We need the top plate of the sprung arm that carries a steered drive wheel. Two a robot, 800 a year. Datum: the steering axis; y points away from the arm's pivot.

Below it hangs the steering bearing, whose inner ring has eight M5 threads on a 65 mm circle, every 45 degrees from the x axis. A centring ring with a 44 mm spigot enters the plate. Two side plates, 8 mm thick with outer faces at x = ±65, support it from y = -205 to y = -36.

At (0, -144) an encoder with a 36 mm body hangs through, held by M4 screws at x = ±41. Below it, four motor screws on a 49.5 mm square, heads 11 mm, must be driven from above. Five leads up to 4 mm thick rise through the axis and leave toward +y without standing above the plate.

The wheel pushes up with 1,070 N, and pushes sideways with up to 860 N at the ground, 167 mm below the plate's middle.

The sideways push governs: 860 N × 167 mm = 144 N m. The weakest section runs through the bore and two countersinks, where 64 mm of width is left. At 10 mm thick that gives about 135 MPa, without counting the bearing ring bolted beneath. S355 leaves room for shock.

The plate is laser-cut, 130 mm wide, with a round end about the steering axis. It is welded to the side plates first and bored to 44 mm afterwards, so that welding can't pull the bearing's centre off.

A slot 24 mm wide runs from the bore out through the +y end, and the leads lie in it within the plate's thickness. It takes the place of the bearing screw at 90 degrees; the one opposite is left out too, and six countersunk M5 screws hold the ring. A window of 68 by 68 mm with 8 mm corners lets the encoder hang through and a driver reach the motor screws. The encoder's M4 threads are in the plate beside it.

The model, in build123d:

```python
"""Rocker top."""

import math
from build123d import *

MODULE = 2
GEAR_TEETH = 120
PINION_TEETH = 24
PINION_Y = -MODULE * (GEAR_TEETH + PINION_TEETH) // 2
SLEW_PCD_IN = 65
SLEW_SCREWS = (0, 45, 135, 180, 225, 315)
CABLE_BORE = 44
ROCKER_T = 10
ROCKER_HALF = 65
ROCKER_BACK = -205
CABLE_SLOT = 24
ANGLE_SCREW_X = 41
CLEAR = {3: 3.4, 4: 4.5, 5: 5.5, 6: 6.6, 8: 9, 10: 11}
X, Y, Z = Vector(1, 0, 0), Vector(0, 1, 0), Vector(0, 0, 1)
CUT = Mode.SUBTRACT


def at(origin=(0, 0, 0), z=Z, x=None):
    """A place, with the piece's z and x along the given ways."""
    return Location(Plane(origin, x_dir=x or (Y if abs(Vector(z).X) > 0.9 else X), z_dir=z))


def circle(d, angles):
    return [(d / 2 * math.cos(math.radians(a)), d / 2 * math.sin(math.radians(a))) for a in angles]


def both(points):
    """The points and their twins on the other side."""
    return [(s * p[0], *p[1:]) for s in (1, -1) for p in points]


def rect(x0, x1, y0, y1, r=0, mode=Mode.ADD):
    with Locations(((x0 + x1) / 2, (y0 + y1) / 2)):
        RectangleRounded(abs(x1 - x0), abs(y1 - y0), r, mode=mode) if r else Rectangle(abs(x1 - x0), abs(y1 - y0), mode=mode)


def windows(size, points, r=3):
    with Locations(*points):
        RectangleRounded(*size, r, mode=CUT)


def holes(d, points):
    with Locations(*points):
        Circle(d / 2, mode=CUT)


def countersinks(m, depth, points, way=-Z):
    """Holes for ISO 10642 screws."""
    with Locations(*[at(p, -way) for p in points]):
        CounterSinkHole(CLEAR[m] / 2, 1.12 * m, depth, 90)


def level(points, z):
    return [(*p, z) for p in points]


with BuildPart() as plate:
    with BuildSketch():
        Circle(ROCKER_HALF)
        rect(-ROCKER_HALF, ROCKER_HALF, ROCKER_BACK, 0)
        holes(CABLE_BORE, [(0, 0)])
        windows((CABLE_SLOT, 2 * ROCKER_HALF), [(0, ROCKER_HALF)])  # the cables lie in this slot
        windows((68, 68), [(0, PINION_Y)], 8)
        holes(4, both([(ANGLE_SCREW_X, PINION_Y)]))
    extrude(amount=ROCKER_T)
    countersinks(5, ROCKER_T, level(circle(SLEW_PCD_IN, SLEW_SCREWS), ROCKER_T))

result = plate.part
```
